Round the foot of a driverless vehicle, an upright sheet skirt stands 25 mm further in than the bumper-like rim below it. This part bridges the step along one side and round two corners, 120 mm above the floor. From the vehicle's centre, the skirt's outer face is at 700 mm sideways and 595 mm lengthways, with 95 mm corners; the rim's outer face is at 725 and 620 mm, with 120 mm corners. Both end 261 mm from the centre line, beside a hatch. Inside, casters sweep circles of 125 mm radius about points 545 mm sideways and 440 mm lengthways. Expect boots and knocks indoors. Forty-eight are needed a year.

The step is flat all the way round, so the part can be one flat C-shaped strip, laser cut from 1.9 mm DC01 sheet. Cutting the corners in the flat avoids bending a flange round a curve, which would need tooling that 48 pieces don't pay for.

The outer edge follows the rim's outer face, with the same 120 mm corners. The strip is 45 mm wide: 25 mm to the skirt's face, and 20 mm more behind it. That inner margin leaves room to weld behind the skirt and stiffens its lower edge. It stops at 680 mm sideways and 575 mm lengthways, 10 mm clear of the casters' sweep.

Skirt and rim are welded to it, and the three are powder coated together.

The part in FreeCAD (millimetres):

```python
"""Ledge."""

import math

import FreeCAD as App
import Part
from FreeCAD import Vector

T19 = 1.9
BASE_X = 700
BASE_Y = 595
CORNER_R = 95
RIM_OUT = 25
RIM_TOP = 120
LEDGE_IN = 20
HATCH_X, SEAM = 260, 1  # half width of the two service hatches


def side_path(out):
    """Round the right side of the base, from hatch to hatch."""
    z = RIM_TOP - T19
    start, x, y = HATCH_X + SEAM, BASE_X + out, BASE_Y + out
    cx, cy, r = BASE_X - CORNER_R, BASE_Y - CORNER_R, CORNER_R + out
    d = r * math.sqrt(0.5)
    return [
        Part.LineSegment(Vector(start, -y, z), Vector(cx, -y, z)).toShape(),
        Part.Arc(Vector(cx, -y, z), Vector(cx + d, -cy - d, z), Vector(x, -cy, z)).toShape(),
        Part.LineSegment(Vector(x, -cy, z), Vector(x, cy, z)).toShape(),
        Part.Arc(Vector(x, cy, z), Vector(cx + d, cy + d, z), Vector(cx, y, z)).toShape(),
        Part.LineSegment(Vector(cx, y, z), Vector(start, y, z)).toShape(),
    ]


def seam_edge(side):
    """End of the ledge at a hatch, on the side -1 or 1."""
    x, z = HATCH_X + SEAM, RIM_TOP - T19
    return Part.LineSegment(
        Vector(x, side * (BASE_Y + RIM_OUT), z), Vector(x, side * (BASE_Y - LEDGE_IN), z)
    ).toShape()


outer = side_path(RIM_OUT)
inner = side_path(-LEDGE_IN)
profile = Part.Wire(outer + [seam_edge(1)] + inner[::-1] + [seam_edge(-1)])
ledge = Part.Face(profile).extrude(Vector(0, 0, T19))

result = ledge
Part.show(result)
```
